Fixed frame of a 100 mm linear motor stage. Datum: centre of the underside, x along travel, mm.
- Optical table: M6 bolts at x ±100, y ±50 or ±37.5.
- Two guide rails, 180 long, 8 high: undersides z 11, backs y ±44.5, seven M3 each at pitch 25, y ±41. The front rail (-y) is pushed inward with about 300 N and must back off 0.3.
- Magnet track 224 x 40: underside z 8, y -24 to 16; M3 from below at x ±34 and ±102, y -20.
- End plates at x ±120: M6 at y ±50, z 8.
- Scale tape 117 x 6: underside z 20.5, y -50.
- Limit magnets 6 diameter x 4: tops z 17, x ±50.55 and ±58.05, y 49.
- Carriage overhead: z 21.5 front, 18 rear; moving rails down to z 11 inside y ±35.

Loads: 98 N down, 88 N along travel. Room air; 300 yearly.

The guides need two parallel seats, and the track and scale must follow them. I mill the base from 6061-T6 plate, with rail seats, track bed and scale groove cut in one set-up, then anodise it.

The rear wall's inner face is the shoulder for its rail. The front wall stands 0.3 mm further out, so that rail can back off. Eight M3 set screws at 25 mm pitch pass through the 12.7 mm front wall at z 15, the rail's mid-height, and push it without tipping it.

The front wall is 21 mm high and the rear one 17, which leaves 0.5 and 1 mm under the carriage. Between the rails the floor drops to 10, 1 mm below the moving rails.

The underside is relieved by 0.5 mm, so the base stands on its outer strips. Feet reach in to y ±30, under the inner bolts, so these clamp on solid contact. Counterbores 11 mm wide and 6.8 deep sink the M6 heads.

CAD program (build123d, mm):

```python
"""Base."""

from collections import namedtuple
from build123d import *

LENGTH, WIDTH, HEIGHT = 260, 115, 50
SIDE = WIDTH / 2
EDGE = 0.5  # chamfer
END_T = 10
END_SCREW_Y, END_SCREW_Z = 50, 8
BASE_L = LENGTH - 2 * END_T
WALL_Y, FRONT_WALL_Z, REAR_WALL_Z = 44.5, 21, 17
SEAT_Y, SEAT_Z, FLOOR_Z = 36, 11, 10
BED_Y, BED_Z = 24, 8  # bed of the magnet track
FOOT_Y, FOOT_H = 40, 0.5
SOLE_L, SOLE_Y, SOLE_R = 20, 30, 8.5  # the feet reach in under the inner bolts
MOUNT_X, MOUNT_Y, MOUNT_INNER_Y, MOUNT_D, MOUNT_BORE = 100, 50, 37.5, 6.4, (11, 6.8)  # M6 bolts, optical table grid
NOTCH_W, NOTCH_Y, NOTCH_DEPTH, NOTCH_R = 16, 56, 1, 4  # relief round the outer bolts
PRELOAD_COUNT = 8
FRONT_WALL_Y = WALL_Y + 0.3  # room to back the front rail off
GUIDE_W = 18
RAIL_H = 8
RAIL_PITCH = 25
RAIL_HOLE = 5.5
FIXED_RAIL_L = 180
GUIDE_Y = WALL_Y - GUIDE_W / 2
GUIDE_Z = SEAT_Z + RAIL_H / 2
YOKE_SCREW_Y = 4
YOKE_SCREW_PITCH = 34
POCKET_R = 3.5
HEAD_W = 8
HEAD_Y = -54
SCALE_W = 6
SCALE_Y = HEAD_Y + HEAD_W / 2
SCALE_Z = FRONT_WALL_Z - 0.5
SCALE_GROOVE = (-62, 62, SCALE_Y - SCALE_W / 2 - 0.1, SCALE_Y + SCALE_W / 2 + 0.1, SCALE_Z, 2.8)
SENSOR_X, SENSOR_Y, LIMIT_AT, TARGET_D, TARGET_H, TARGET_PITCH = 4, 49, 50.3, 6, 4, 7.5
UP = (0, 0, 1)
DOWN = (0, 0, -1)
FRONT = (0, -1, 0)
LEFT = (-1, 0, 0)
RIGHT = (1, 0, 0)
BELOW = (Align.CENTER, Align.CENTER, Align.MAX)


def both(value):
    return [-value, value]


def row(count, pitch, middle=0):
    return [middle + (i - (count - 1) / 2) * pitch for i in range(count)]


def grid(xs, ys, z):
    return [(x, y, z) for y in ys for x in xs]


def rail_holes(length):
    return row(round(length / RAIL_PITCH), RAIL_PITCH)


Holes = namedtuple("Holes", "at d depth tap bore sink out", defaults=(None, None, 0, UP))
FRONT_MOUNTS = Holes(grid(both(MOUNT_X), [-MOUNT_Y], FRONT_WALL_Z), MOUNT_D, FRONT_WALL_Z, bore=MOUNT_BORE)
REAR_MOUNTS = Holes(grid(both(MOUNT_X), [MOUNT_Y], REAR_WALL_Z), MOUNT_D, REAR_WALL_Z, bore=MOUNT_BORE)
INNER_MOUNTS = Holes(grid(both(MOUNT_X), both(MOUNT_INNER_Y), SEAT_Z), MOUNT_D, SEAT_Z, bore=MOUNT_BORE)
RAIL_TAPS = Holes(grid(rail_holes(FIXED_RAIL_L), both(GUIDE_Y + RAIL_HOLE), SEAT_Z), 2.5, 9, tap=(3, 8))
PRELOAD_TAPS = Holes(grid(row(PRELOAD_COUNT, RAIL_PITCH), [-SIDE], GUIDE_Z), 2.5, 15, tap=(3, 14), sink=3.8, out=FRONT)
END_TAPS = [Holes(grid([way[0] * BASE_L / 2], both(END_SCREW_Y), END_SCREW_Z), 5, 13.5, tap=(6, 11), out=way) for way in (LEFT, RIGHT)]
YOKE_SCREW_XS = row(7, YOKE_SCREW_PITCH)
TRACK_HOLES = Holes(grid(YOKE_SCREW_XS[::2], [YOKE_SCREW_Y - BED_Y], 0), 3.4, BED_Z, bore=(6.5, 4.5), out=DOWN)
TARGET_SEATS = Holes(grid([x for at in both(SENSOR_X + LIMIT_AT) for x in row(2, TARGET_PITCH, at)], [SENSOR_Y], REAR_WALL_Z),
                     TARGET_D + 0.1, TARGET_H)


def drill(*patterns):
    """Cuts hole patterns in the part that is being built."""
    for holes in patterns:
        with Locations(*[Plane(at, z_dir=holes.out).location for at in holes.at]):
            for d, depth in filter(None, [(holes.d, holes.depth), holes.tap, holes.bore]):
                Cylinder(d / 2, depth, align=BELOW, mode=Mode.SUBTRACT)
            if holes.sink:
                Cone(0, holes.sink / 2, holes.sink / 2, align=BELOW, mode=Mode.SUBTRACT)


def steps(ys, zs):
    """The corners of a stepped line: one height between each two neighbouring ys."""
    return [(y, z) for a, b, z in zip(ys, ys[1:], zs) for y in (a, b)]


def pocket_floor(x0, x1, y0, y1, z, radius=POCKET_R):
    with BuildSketch(Plane.XY.offset(z)) as floor:
        with Locations(((x0 + x1) / 2, (y0 + y1) / 2)):
            RectangleRounded(x1 - x0, y1 - y0, radius)
    return floor.sketch


def foot_reliefs():
    """The underside's relief left of, between and right of the inner bolts."""
    xs = sorted([*both(LENGTH / 2), *[x for at in both(MOUNT_X) for x in row(2, SOLE_L, at)]])
    return [pocket_floor(x0, x1, -FOOT_Y, FOOT_Y, FOOT_H, SOLE_R) for x0, x1 in zip(xs[::2], xs[1::2])]


with BuildPart() as base:
    with BuildSketch(Plane.YZ) as section:
        Polygon(*steps([-SIDE, -SOLE_Y, SOLE_Y, SIDE], [0, FOOT_H, 0]),
                *steps([SIDE, WALL_Y, SEAT_Y, BED_Y, -BED_Y, -SEAT_Y, -FRONT_WALL_Y, -SIDE],
                       [REAR_WALL_Z, SEAT_Z, FLOOR_Z, BED_Z, FLOOR_Z, SEAT_Z, FRONT_WALL_Z]), align=None)
        chamfer(section.vertices().filter_by(lambda v: abs(v.X) > NOTCH_Y), EDGE)
    extrude(amount=BASE_L / 2, both=True)
    for relief in foot_reliefs():
        extrude(relief, -FOOT_H, mode=Mode.SUBTRACT)
    extrude(pocket_floor(*SCALE_GROOVE), HEIGHT, mode=Mode.SUBTRACT)
    for x, y, z in FRONT_MOUNTS.at + REAR_MOUNTS.at:
        wall_top = Plane((x, y, z), x_dir=(y, 0, 0), z_dir=UP)  # its y points outward
        with BuildSketch(wall_top):
            with Locations((0, NOTCH_Y - MOUNT_Y - NOTCH_W / 2)):
                RectangleRounded(NOTCH_W, NOTCH_W, NOTCH_R)
        extrude(amount=-NOTCH_DEPTH, mode=Mode.SUBTRACT)
        with BuildSketch(wall_top):  # the counterbore runs out into the channel
            Rectangle(MOUNT_BORE[0], MOUNT_Y - MOUNT_INNER_Y, align=(Align.CENTER, Align.MAX))
        extrude(amount=-MOUNT_BORE[1], mode=Mode.SUBTRACT)
    drill(FRONT_MOUNTS, REAR_MOUNTS, INNER_MOUNTS, RAIL_TAPS, PRELOAD_TAPS, *END_TAPS, TRACK_HOLES, TARGET_SEATS)

result = base.part
```
